Between the inner 277 V winding and the outer 600 V winding of a transformer coil there must be a solid wall of insulation. Design that wall.

- Inner winding: 102 x 147 mm outside, corners of 16 mm radius, 210 mm high.
- On its two narrow faces stand spacer sticks 20 mm deep, which keep air ducts open. The outermost stick edges are 34 mm from the face's middle.
- The outer winding, also 210 mm high, is wound straight onto this part.
- Blocks press on both ends of the windings. Their grooves are 11 mm deep and reach 2 mm beyond the inner winding's long faces.
- 10 kV impulse between windings; at least 14 mm of surface path round the ends.
- Insulation class 220 °C. 3,000 a year.

The wall is wound in place from aramid paper, over the inner winding and its sticks, and later soaked with varnish. Many layers leave no seam right through, and the paper suits the 220 °C class.

It is built up to 1 mm. Aramid paper withstands well over 10 kV at that thickness, and the blocks' grooves leave room for 2 mm at most. On the long faces it lies on the winding; on the narrow ones it spans the sticks. Inside it therefore measures 102 x 187 mm. Its corners have a 16 mm radius, so the paper doesn't crease and the outer strip can follow. The sticks stop just short of where the curve begins, so neither they nor the inner winding back it: taut paper would cut the corner by up to 9 mm and fold at the stick's edge. Four removable bars, longer than the wall is high and rounded to 16 mm, must therefore fill the corners while the paper and the outer winding are wound. They are drawn out endways before varnishing; the bent outer strip then keeps the shape.

The height is 230 mm, 10 mm beyond the windings at each end. A path over the edge is then 10 + 1 + 10 = 21 mm, more than the 14 mm asked. The ends stand in the grooves with 1 mm to spare.

The model, in build123d:

```python
"""Barrier."""

from build123d import *

LEG_W = 70
STACK = 115
LEG_PLAY = 1
FORMER_T = 2
SECONDARY_T = 13
BARRIER_T = 1
BARRIER_H = 230
FORMER_R = 1
DUCT = 20
SECONDARY_IN = LEG_PLAY + FORMER_T
BARRIER_IN = SECONDARY_IN + SECONDARY_T


def girth(off, duct):
    """Width, depth and corner radius of a coil, so far off the leg, drawn out at front and rear by the duct."""
    return LEG_W + 2 * off, STACK + 2 * (off + duct), FORMER_R + off - LEG_PLAY


inside = BARRIER_IN
build = BARRIER_T
height = BARRIER_H
duct = DUCT

with BuildPart() as layer:
    with BuildSketch():
        RectangleRounded(*girth(inside + build, duct))
        RectangleRounded(*girth(inside, duct), mode=Mode.SUBTRACT)
    extrude(amount=height / 2, both=True)

result = layer.part
```
